At the end of the thumb of a powered therapy glove, a soft air tube bends the last joint and straightens it again. Air enters at the rear only.

- Positions are along the fabric on the thumb's back, from the rear socket's mouth. The socket is rigid, 10.7 mm wide and 4.9 mm deep, for cementing.
- A clip with a 10.7 mm seat holds the tube from 15 to 20 mm.
- A holder at 35 mm anchors the tip. Its wall is 2.4 mm thick with a 10.7 mm seat, entered from the side through a 9 mm mouth. Behind the wall is a slot 3.2 mm long and 13.6 mm high.
- The axis lies 14 mm above the fabric and 25 mm above the joint.
- The joint moves from 0° to 60° and rests at 35°.
- The tube must push at least 12 N at +90 kPa and pull 8 N at -60 kPa, before its own stiffness.
- The tip must not leak or pull out.

A plug in the tip would be one more joint to leak, so the tube is blown with its end closed. The end is a hollow knob, 13.4 mm across and 3 mm long, on a 10.5 mm neck. It goes into the holder from the side. Its 1.45 mm shoulder hooks behind the wall when vacuum pulls with 9 N, and under pressure the knob pushes on the front of the slot.

Crests of 18 mm and roots of 10.5 mm give about 150 mm², hence 13.5 N at +90 kPa. The tube is moulded in the 35° resting curl. Straightening then closes each of the ten folds by 0.61 x 25 / 10 = 1.5 mm, and full bending opens them by 1.1 mm. At straight the pitch is still 2.3 mm, clear of the 2.0 mm at which the flanks stand square to the axis.

Soft PVC suits both the blowing and the cemented rear tail. The smooth neck between the two groups of five folds is for the clip.

CAD program (CadQuery, mm):

```python
"""Thumb bellows.

The origin is on the tube's axis at the rear socket's mouth, 14 above the fabric; x runs along the chord toward the tip holder, z away from the thumb.
"""

import math
import cadquery as cq

AXIS_H = 14  # bellows axis above the fabric
CREST_D, ROOT_D, CREST_R, ROOT_R = 18, 10.5, 0.7, 0.3  # the necks and tails are as wide as the roots
CREST_WALL, ROOT_WALL = 0.35, 0.45  # as blown; necks and tails are drawn at their least, the roots' wall, and may be 1.5
TAIL_L = 5
KNOB_D, KNOB_L, KNOB_NECK, KNOB_R = 13.4, 3, 2.6, 1  # the closed tip, which hooks behind the tip holder's wall
BELLOWS = [(15, 17, 5), (5, 0, 0), (15, 18, 5)]  # length, bend and folds of each stretch, with a clip between the two groups
END = sum(length for length, _, _ in BELLOWS)


def advance(length, bend):
    """The move along the back of a digit over one link, curling toward the palm."""
    if not bend:
        return cq.Location((length, 0, 0))
    radius = length / math.radians(bend)
    return cq.Location((0, 0, -radius)) * cq.Location((0, 0, 0), (0, 1, 0), bend) * cq.Location((0, 0, radius))


def station(s):
    """The frame on the fabric at s along the length; it runs on straight past both ends."""
    place = cq.Location()
    for length, bend, _ in BELLOWS:
        if s <= 0:
            break
        part = min(s, length)
        place, s = place * advance(part, bend * part / length), s - part
    return place * cq.Location((s, 0, 0))


def length_frame():
    """A length is built along its chord."""
    start, end = (cq.Vector((station(s) * cq.Location((0, 0, AXIS_H))).toTuple()[0]) for s in (0, END))
    chord = end - start
    return cq.Location(cq.Plane(start, chord, chord.cross(cq.Vector(0, 1, 0))))


def on_length(s):
    """The frame on a length's axis, with y toward the fabric."""
    return length_frame().inverse * station(s) * cq.Location((0, 0, AXIS_H)) * cq.Location((0, 0, 0), (1, 0, 0), -90)


def fold_arcs(pitch, inside):
    """Half sections of the rounds of a group's folds: its first root, a crest, a root and its last root."""
    depth = (CREST_D - ROOT_D) / 2 - CREST_R - ROOT_R
    flank = math.atan2(depth, pitch / 2) + math.asin((CREST_R + ROOT_R) / math.hypot(depth, pitch / 2))
    inward, up = cq.Vector(math.sin(flank), -math.cos(flank), 0), cq.Vector(0, 1, 0)
    root, crest = up * (ROOT_D / 2 - ROOT_WALL * inside), up * (CREST_D / 2 - CREST_WALL * inside)
    foot = root + (up + inward) * (ROOT_R + ROOT_WALL * inside)
    head = crest - (up + inward) * (CREST_R - CREST_WALL * inside)
    far_foot, far_head = cq.Vector(-foot.x, foot.y, 0), cq.Vector(-head.x, head.y, 0)
    first = cq.Edge.makeTangentArc(root, cq.Vector(1, 0, 0), foot)
    middle = first.positionAt(0.5)
    return (
        first,
        cq.Edge.makeThreePointArc(head, crest, far_head),
        cq.Edge.makeThreePointArc(far_foot, root, foot),
        cq.Edge.makeThreePointArc(far_foot, cq.Vector(-middle.x, middle.y, 0), root),
    )


def turned(place, edge):
    """The face swept by a half section around the axis."""
    start, end = edge.startPoint(), edge.endPoint()
    sides = cq.Wire.makePolygon([end, cq.Vector(end.x, 0, 0), cq.Vector(start.x, 0, 0), start])
    section = cq.Wire.assembleEdges([edge, *sides.Edges()])
    solid = cq.Workplane("XY").add(section).toPending().revolve(360, (0, 0, 0), (1, 0, 0))
    return solid.faces("not %PLANE").val().moved(place)


def rim(place, point):
    """The circle through a point of a half section."""
    return cq.Edge.makeCircle(point.y).moved(place * cq.Location(cq.Plane.named("YZ", (point.x, 0, 0))))


def bellows_body(inside=False, past=0):
    """The outside of a length, or the room inside it; its open end runs on by past."""
    wall = ROOT_WALL * inside
    rounds = []
    s = 0
    for length, bend, folds in BELLOWS:
        if folds:
            first, crest, root, last = fold_arcs((length + AXIS_H * math.radians(bend)) / folds, inside)
            arcs = [first, *[crest, root] * (folds - 1), crest, last]
            rounds += [(on_length(s + k * length / (2 * folds)), arc) for k, arc in enumerate(arcs)]
        s += length

    flanks = [
        cq.Face.makeRuledSurface(rim(a, arc_a.endPoint()), rim(b, arc_b.startPoint()))
        for (a, arc_a), (b, arc_b) in zip(rounds, rounds[1:])
    ]

    rear, front = on_length(0), on_length(END)
    radius = ROOT_D / 2 - wall
    rear_end = cq.Vector(-TAIL_L - past, radius, 0)
    front_end = cq.Vector(KNOB_NECK + KNOB_L / 2, radius, 0)
    tails = [
        turned(rear, cq.Edge.makeLine(rear_end, cq.Vector(0, radius, 0))),
        turned(front, cq.Edge.makeLine(cq.Vector(0, radius, 0), front_end)),
    ]
    caps = [
        cq.Face.makeFromWires(cq.Wire.assembleEdges([rim(place, point)]))
        for place, point in ((rear, rear_end), (front, front_end))
    ]
    skin = [turned(place, arc) for place, arc in rounds] + flanks + tails + caps
    tube = cq.Solid.makeSolid(cq.Shell.makeShell(skin))

    knob = (
        cq.Workplane("YZ", origin=(KNOB_NECK + wall, 0, 0))
        .circle(KNOB_D / 2 - wall)
        .extrude(KNOB_L - 2 * wall)
        .edges("%CIRCLE")
        .fillet(KNOB_R - wall)
    )
    return cq.Workplane(obj=tube).union(cq.Workplane(obj=knob.val().moved(front)))


result = bellows_body().cut(bellows_body(inside=True, past=1))
```
